Please design the nut that clamps the front bearings' inner rings on a router spindle shaft. It is also the outer part of the face that the HSK-F63 holder seats on, and the turning half of a dust labyrinth. It runs at 24,000 rpm.

Measured upward from the spindle face, the shaft has a 48 mm pilot to 5 mm and an M50 x 1.5 thread from there to 17 mm. The inner rings start at 20 mm; touch them only inside 57 mm diameter. The fixed cover begins at 6 mm with a 70.8 mm recess, and from 9 mm has a 60.6 mm bore. Nothing may rub.

The holder's contact face runs from 38.5 to 62 mm diameter and is pulled up with 11.1 kN. The cutter pushes 800 N sideways, 135 mm below. Holders change dozens of times a shift. Mechanics must be able to unscrew the nut with the cover in place. Yearly need: 400.

The holder seats partly on this nut, so it must sit as true as the shaft. A 48.01 mm bore fits the shaft's pilot and centres it, since a thread alone leaves play. The M50 x 1.5 thread engages over 10 mm. Nothing in the nut's shape keeps it from working loose, so I have the thread set with low-strength anaerobic thread lock, which a pin spanner can still break. Whenever the nut has been off, both threads are cleaned and locked afresh.

The lower face is 63 mm across and is ground together with the shaft's. The clamp presses it with 11,100 / 1,860 = 6.0 MPa, and the side load's 108 Nm adds 5.4 MPa at the edge. I chose 42CrMo4, turned and nitrided: the repeated seating needs a hard surface, and nitriding distorts little.

Half a millimetre above the face the nut widens to a 70 mm rim, which runs in the cover's recess with 0.4 mm of radial gap. The 60 mm body above leaves 0.3 mm. The last millimetre steps down to 56 mm, so it presses only on the inner ring. Four 4 mm spanner holes lie 4 mm above the face, just below the cover.

CAD program (OpenSCAD, mm):

```openscad
// Nose nut. Its thread is set with low-strength anaerobic thread lock.

$fn = 96;

COVER_H = 12;
FACE_Z = 135;  // gauge length of the holder
COVER_Z = FACE_Z + 6;
NOSE_Z = COVER_Z + COVER_H;
FRONT_BEARING_Z = NOSE_Z + 2;
NOSE_NUT_H = FRONT_BEARING_Z - FACE_Z;
NOSE_PILOT_R = 24;
ABUTMENT_R = 28;

FLANGE_R = 35;
FLANGE_TOP = 8.5;
CHAMFER = 0.3;

// pin spanner holes
PIN_D = 4;
PIN_DEPTH = 3.5;
PIN_Z = 4;

eps = 0.01;

NOSE_NUT_PILOT = [[NOSE_PILOT_R + 0.005, 0], [NOSE_PILOT_R + 0.005, 4]];

outside = [
    [31.5, 0],
    [31.5, 0.5],
    [FLANGE_R - CHAMFER, 0.5],
    [FLANGE_R, 0.5 + CHAMFER],
    [FLANGE_R, FLANGE_TOP - CHAMFER],
    [FLANGE_R - CHAMFER, FLANGE_TOP],
    [30, FLANGE_TOP],
    [30, NOSE_NUT_H - 1],
    [ABUTMENT_R, NOSE_NUT_H - 1],
    [ABUTMENT_R, NOSE_NUT_H]
];

// from the top down, to close the section
inside = [
    [25, NOSE_NUT_H],
    [25, 7],
    [25.2, 7],
    [25.2, 4],
    NOSE_NUT_PILOT[1],
    NOSE_NUT_PILOT[0]
];

module turned() {
    rotate_extrude()
        polygon(concat(outside, inside));
}

module pin_spanner_holes() {
    for (a = [0:90:270])
        rotate([0, 0, a])
            translate([FLANGE_R - PIN_DEPTH, 0, PIN_Z])
                rotate([0, 90, 0])
                    cylinder(d = PIN_D, h = PIN_DEPTH + eps);
}

difference() {
    turned();
    pin_spanner_holes();
}
```
